Two long rails carry the cradles of a castered rack for silicon ingots, and a robot lifts the rack by their undersides. Along one rail, from its middle, posts for the cradles stand on it at ±360 and ±1,080 mm; the rack's 40 mm square corner posts, centred at ±1,800 mm, hold its ends, and legs hang from it at ±1,490 mm. Each cradle post brings 1.13 kN. The rack holds one ingot at a time, 320 mm thick and up to 6,610 mm long; a short one lies in the middle. Parked, the rack rests on castors at its corners; lifted, it rests on the robot's pads within 900 mm of the middle. Empty, the underside clears the lowered pads by 20 mm, and sag must stay within that. 240 a year, for indoor use.

Parked is the harder case. Taken as a plain beam between the corner posts, the rail sees 1,130 x 2,160 = 2.44 kN m in the middle. A box section of 40 x 80 x 4 mm, set upright, has a modulus of about 16 cm³, so the stress is near 150 MPa, well inside S355.

As a plain beam under these even loads it would sag about 24 mm, which is too much. The welded end frames of posts and legs don't help: they stand on castors, so they turn with the rail's ends. The ingot does. It is over 200 times as stiff as both rails together, so a long one bridges the middle cradles and leans on the corner posts. A short one is about the worst: 2.1 m long, it weighs some 394 kg and lies on the cradles at ±360 mm only. That brings 394 x 9.81 / 4 = 0.97 kN to each post, and the rail sags about 13 mm, within the 20 mm. Even short ingots laid evenly in a row would keep the rail off the lowered pads: at 187 kg a metre they bring 187 x 0.72 x 9.81 / 2 = 0.66 kN to each post, and the rail sags about 24 x 0.66 / 1.13 = 14 mm. The sag of the finished rack is to be measured.

The 40 mm width matches the posts, so they stand flush on it, and the flat underside sits on the robot's pads. Sawn square to 3,560 mm, the rail just fits between the corner posts. Bought section needs no other work before welding.

The part in CadQuery (millimetres):

```python
"""Rack rail."""

import cadquery as cq

STATIONS = 6
STATION_PITCH = 720
TUBE = 40
RACK_RAIL_H = 80
RACK_RAIL_WALL = 4
STATION_YS = [(i - (STATIONS - 1) / 2) * STATION_PITCH for i in range(STATIONS)]
RACK_Y = STATION_YS[-1]


def tube_radius(wall):
    return 2 * wall


def box_tube(w, h, wall, length):
    """Cold-formed box section, standing on z = 0."""
    outer = cq.Workplane("XY").rect(w, h).extrude(length).edges("|Z").fillet(tube_radius(wall))
    bore = (
        cq.Workplane("XY")
        .rect(w - 2 * wall, h - 2 * wall)
        .extrude(length)
        .edges("|Z")
        .fillet(tube_radius(wall) - wall)
    )
    return outer.cut(bore)


RACK_RAIL = (TUBE, RACK_RAIL_H, RACK_RAIL_WALL, 2 * RACK_Y - TUBE)


def make_rack_rail():
    return box_tube(*RACK_RAIL)


result = make_rack_rail()
```
